We need the sheet from which a hybrid step motor's rotor cores are stacked. One motor has six cores, each 8.5 mm long and closed by a separate end sheet. This part is all the others: 96 a motor, 576,000 a year.

A two-phase drive must move the rotor 1.8° for each full step. The stator around it has a 38.15 mm bore, with teeth about 0.95 mm wide, and the radial air gap is to be 0.075 mm after the stack is ground. The core presses onto a 10.53 mm shaft with 0.03 mm of grip. A ring magnet, 35 mm outside and 10.6 mm inside, is bonded to one end of each core. Four of the six cores have an aluminium spacer, 35 mm outside and 10.7 mm inside, bonded to the other end.

The field in the teeth alternates at up to 2,500 Hz. Sheets must hold together as a core before they reach the shaft, with their teeth in line.

Two phases make four full steps for each tooth, so 1.8° needs 360 / (4 × 1.8) = 50 teeth. The alternating field calls for thin insulated sheet: M400-50A electrical steel, 0.5 mm thick, stamped.

The outside is stamped at 38.2 mm, and the bore is 10.5 mm for the press fit. Grinding the stack takes 0.1 mm off each side and ends at 38 mm, which leaves the 0.075 mm gap. A sheet stamped at 38 mm would have no stock for this: truing off only 0.03 mm a side would open the gap to 0.105 mm. The end sheets are ground together with these, so their designer is asked to stamp them at 38.2 mm too. The gaps between teeth are round notches of 1.45 mm, centred just inside the ground rim and about 0.8 mm deep from there. After grinding they leave teeth about 0.95 mm wide, 0.4 of the pitch, which matches the stator's. A round notch also has no sharp corner in the punch.

Four pegs of 1.5 mm, half-sheared by 0.25 mm, stand on a 12 mm radius. Each presses into the hollow of the next sheet, which joins the core and lines up its teeth, as long as the sheets are stacked the way they leave the die or turned by 180°. A quarter turn is 12.5 teeth: the pegs would still lock, but with the teeth over the next sheet's gaps, so no sheet may be turned by 90°. At that radius they lie well clear of both the bore and the notches.

The part in CadQuery (millimetres):

```python
"""Rotor lamination."""

import cadquery as cq

SHEET = 0.5  # lamination

ROTOR_D = 38  # as ground
GRIND_STOCK = 0.1  # a side, on the stamped sheet
AIR_GAP = 0.075
ROTOR_TEETH = 50
TOOTH_PITCH = 360 / ROTOR_TEETH
ROTOR_NOTCH_D = 1.45
PEG_D, PEG_H = 1.5, 0.25  # half-sheared interlocks
ROTOR_PEG_R = 12
CORE_BORE = 10.5

pegs = (
    cq.Workplane("XY", origin=(0, 0, SHEET))
    .polarArray(ROTOR_PEG_R, 0, 360, 4)
    .circle(PEG_D / 2)
    .extrude(PEG_H)
)

sheet = (
    cq.Workplane("XY")
    .circle(ROTOR_D / 2 + GRIND_STOCK)
    .circle(CORE_BORE / 2)
    .extrude(SHEET)
    .polarArray(ROTOR_D / 2 - AIR_GAP, 90 + TOOTH_PITCH / 2, 360, ROTOR_TEETH)
    .circle(ROTOR_NOTCH_D / 2)
    .cutThruAll()
    .polarArray(ROTOR_PEG_R, 0, 360, 4)
    .circle(PEG_D / 2)
    .cutBlind(PEG_H)
    .union(pegs)
)

result = sheet
```
